- Floor of the welded hub of a rock grapple. It ties together the stops of five arms, 72° apart.
- Measure from the hub's vertical axis and the plate's top face.
- On top stand a central tube, 245 mm outside and 185 mm inside, and for each arm two upright cheeks, 35 mm thick with 210 mm between them.
- Each arm closes against a stop block 200 mm wide, 50 mm high and 40 mm deep. The block's top is level with the datum face, and its outer face is 475 mm from the axis.
- Each block is pushed inward with up to 582 kN; all five may be loaded together.
- A round strike plate of 520 mm is welded underneath.
- Rain that runs down the tube must get out.
- Yearly need: 40.

The five stop forces meet in this plate, so it is one flat piece that passes them across the hub. It is plasma-cut from 35 mm S355, which welds readily to cheeks and tube.

The outline has ten straight edges. Five of them lie 435 mm from the axis, right behind the 40 mm blocks, so the stop force enters the plate edge-on: 582 kN over 200 × 35 mm is 83 MPa. These edges are 280 mm long, to the outer faces of the two cheeks, so each cheek stands on the plate over its full thickness. Straight cuts join one arm's edge to the next.

A 20 mm drain lies 70 mm from the axis. Its edge is 12.5 mm inside the tube's bore, so water standing in the tube reaches it. It is drilled after welding, together with the strike plate, so that the two holes line up.

The part in CadQuery (millimetres):

```python
"""Bottom plate. Its underside lies at z = 0; the top face, from which the brief measures, is at z = 35."""

import math

import cadquery as cq

TINES = 5
TINE_PITCH = 360 / TINES
FIRST_TINE = -90
END_FLOAT = 2
SLEEVE_L = 206
BOTTOM_T = 35
BOTTOM_R = 435
CHEEK_Y = SLEEVE_L / 2 + END_FLOAT
CHEEK_T = 35
CHEEK_OUT = CHEEK_Y + CHEEK_T
DRAIN_D, DRAIN_AT = 20, (0, 70)  # rain leaves the column through bottom plate and strike plate


def azimuth(tine):
    return math.radians(FIRST_TINE + tine * TINE_PITCH)


def hub_outline(radius):
    return [
        (
            radius * math.cos(azimuth(i)) - y * math.sin(azimuth(i)),
            radius * math.sin(azimuth(i)) + y * math.cos(azimuth(i)),
        )
        for i in range(TINES)
        for y in (-CHEEK_OUT, CHEEK_OUT)
    ]


result = (
    cq.Workplane("XY")
    .polyline(hub_outline(BOTTOM_R))
    .close()
    .pushPoints([DRAIN_AT])
    .circle(DRAIN_D / 2)
    .extrude(BOTTOM_T)
)
```
